A single-acting hydraulic ram lifts a fork carriage through a chain and pulley. Design its rod; one per truck, 400 a year.

The ram's gland has a seal, wiper and guide ring for a 55 mm rod. With the ram closed, the piston's top face is 997 mm below the gland's outer end; the stroke is 890 mm. The piston has a spigot 24.95 mm in diameter and 5 high, to centre it under the rod. An M16 screw through the piston reaches 28 mm above its top face. Oil passes through holes in the piston, which only guides and stops the rod.

On the rod's other end sits a 20 mm plate with the pulley, held by one M20 x 60 bolt. It must stay clear of the gland when closed.

The relief valve opens at 230 bar. The rod pushes only, and nothing guides its upper end. The seals are slipped on over that end.

I start from bought bar: hardened shaft steel, 55 mm, ground and hard-chromed, so the sealing surface needs no work. It is sawn to 1,025 mm, which leaves 28 mm between plate and gland when closed.

At 230 bar it pushes 2,376 mm² x 23 MPa = 55 kN. Fully out, 918 mm stand free. As a column fixed at the gland, the rod would buckle at π²EI / 4L² = 276 kN, five times as much.

The lower end has a 25 mm seat, 9 deep, for the piston's spigot, and an M16 thread. The upper end has an M20 thread, 50 deep, in which the bolt holds 40 mm.

The upper edge is ground to a shallow cone, 0.4 mm a side over 4 mm. Its small end is 54.2 mm across, still wider than the free lips of the seal, 53.6 mm, and the wiper, 54 mm. So the seals must not be pushed on over the bare end: a fitting cone, screwed into the M20 thread and 54.2 mm wide at its foot, leads them onto the rod without cutting them.

The model, in CadQuery:

```python
"""Aux ram rod."""

import cadquery as cq

AUX_STROKE = 1780
RAM_ROD = 55
PISTON_LOW = 50
PISTON_H = 50
RAM_EXTRA = 235
LEAD_IN = 4
PISTON_SEAT, ROD_LEAD = (25, 9), 0.4  # the rod's bore that centres the piston's spigot, and how much its top tapers a side

stroke = AUX_STROKE / 2

top, (seat, deep) = stroke + RAM_EXTRA - PISTON_LOW - PISTON_H, PISTON_SEAT

# ground, as the bar is hardened and chromed; a fitting cone in the top thread leads the seals onto it
rod = (
    cq.Workplane("XZ")
    .polyline([
        (0, 0),
        (RAM_ROD / 2, 0),
        (RAM_ROD / 2, top - LEAD_IN),
        (RAM_ROD / 2 - ROD_LEAD, top),
        (0, top),
    ])
    .close()
    .revolve(360, (0, 0), (0, 1))
)

piston_seat = (
    cq.Workplane("XZ")
    .polyline([(0, 0), (seat / 2, 0), (seat / 2, deep), (0, deep + 0.3 * seat)])
    .close()
    .revolve(360, (0, 0), (0, 1))
)

result = (
    rod.cut(piston_seat)
    .cut(cq.Workplane("XY").circle(16 / 2).extrude(38))
    .cut(cq.Workplane("XY", origin=(0, 0, top)).circle(20 / 2).extrude(-50))
)
```
